- Stiffens the flat rear covers of a clean bench, which are 1.2 mm steel sheet, against the fans' pressure.
- The larger cover is screwed down along a rectangle of 1176 x 830 mm and takes 320 Pa from inside. It gets two ribs, 140 mm above and below its middle.
- The smaller is screwed along 1084 x 549 mm, sees the same pressure as suction at worst, and gets one rib, 30 mm above its middle.
- The same rib should serve both covers. It goes on the inner face, lengthwise.
- Foam seals reach 8 mm inward from the screw lines. On the smaller cover a branch of the seal also runs lengthwise, 9.5 to 25.5 mm below the middle.
- Blowers on rubber mounts hang 34 mm inside the smaller cover; stay 10 mm clear of them.
- 900 a year, coated together with the cover.

Bare, the larger cover would span 830 mm between its screw rows and bow by several times its thickness. Two ribs cut that into spans of about 280 mm. With a sheet stiffness of 34 N·m, plain bending there gives 5 x 320 x 0.28⁴ / (384 x 34) = 0.75 mm.

The rib is a shallow steel channel: 1.21 mm sheet, laser cut, two bends, 40 mm wide and 16 mm high. Its flat back gives a broad face to spot weld to the cover, and the electrodes reach it between the flanges.

A rib of the larger cover carries a strip about 277 mm high. Taken right across, 89 N/m x 1.176² / 8 = 15 N·m. With about 2000 mm⁴ and 12 mm to the flange tips, that is some 93 MPa, before the cover itself helps.

The rib sags more than the sheet between the ribs. At 210 GPa its stiffness is 420 N·m², and 5 x 89 x 1.176⁴ / (384 x 420) = 5.3 mm, again without the cover's help. So the larger cover's middle may still bow by some 5 mm. The brief sets no limit to this, and the screws hold the edges.

At 1000 mm long it fits between the seals of both covers. Its 16 mm leaves 18 mm to the blowers, and still 14 mm when full suction bows the smaller cover's rib inward by some 4 mm.

CAD program (CadQuery, mm):

```python
"""Panel rib."""

import cadquery as cq

T = 1.21
plane = "YZ"
corners = [(-20, 16), (-20, 0), (20, 0), (20, 16)]
length = 1000
t = T

inside = [(-20 + t, 16), (-20 + t, t), (20 - t, t), (20 - t, 16)]

section = cq.Workplane(plane).workplane(offset=-length / 2)

# channel cut out of a bar, with concentric bends
strip = section.polyline(corners).close().extrude(length).edges("|X and <Z").fillet(2 * t)
channel = section.polyline(inside).close().extrude(length).edges("|X and <Z").fillet(t)

result = strip.cut(channel)
```
